A gas cylinder that helps a robot's shoulder has an eye at each end. Each eye turns on one of these pins.

- The eye is 40 mm wide, bushed, with a 25 mm bore.
- It sits in a fork of cast iron. Both sides are reamed to 25 mm and support the pin over at least 40 mm each, with gaps of up to 2 mm beside the eye.
- The bore is blind, 139 mm deep from the fork's outer face.
- A 5 mm steel cap with a 9 mm hole in its middle closes the mouth. The pin must not wander or turn loose behind it.
- Load: 18 kN across the pin, always present while the cylinder is charged. The eye swings with every robot cycle.
- It must go in by hand and come out again for service, though its far end can't be reached.
- Two per robot, 600 a year.

Each side of the fork carries 9 kN. If the reactions act 10 mm inside the fork and the eye, the lever is 22 mm and the bending moment 198 N m. A 25 mm pin has a section modulus of 1,530 mm³, so it sees 130 MPa, low for 42CrMo4.

Wear matters more, since the bush swings on it every cycle. The pin is therefore turned, induction-hardened on its surface and ground. Its 24.96 mm diameter slides into the reamed bores by hand, and a 1.5 mm chamfer at each end helps it find the second one.

At 138 mm it fills the blind bore but for 1 mm, so the cap seats before the pin touches bottom. One M8 thread, 16 mm deep in the outer end, does two jobs: a screw through the cap keeps the pin in place, and a longer screw draws it out. There is no head or groove, so one plain diameter can be ground straight through.

CAD program (OpenSCAD, mm):

```openscad
// Balancer pin.

$fn = 96;

slip = 0.04;  // on the diameter, where a spigot slides into its bore
eps = 0.2;

balancer_pin_d = 25;
balancer_pin_l = 138;
chamfer = 1.5;

keeper_thread_d = 8;
keeper_thread = 16;  // tapped length
keeper_drill_d = 6.8;  // drilled size
keeper_drill_depth = 20;  // of the full diameter


// A round bar from z = 0 up, chamfered at both ends.
module turned(d, l, chamfer) {
    r = d / 2;
    rotate_extrude()
        polygon([
            [0, 0],
            [r - chamfer, 0],
            [r, chamfer],
            [r, l - chamfer],
            [r - chamfer, l],
            [0, l]
        ]);
}

// A tapped hole that goes down from z = 0, with the drill's point below it.
module tapped(size, thread, d, depth) {
    rotate_extrude()
        polygon([
            [0, -depth - 0.3 * d],
            [d / 2, -depth],
            [d / 2, -thread],
            [size / 2, -thread],
            [size / 2, eps],
            [0, eps]
        ]);
}


difference() {
    turned(balancer_pin_d - slip, balancer_pin_l, chamfer);
    translate([0, 0, balancer_pin_l])
        tapped(keeper_thread_d, keeper_thread, keeper_drill_d, keeper_drill_depth);
}
```
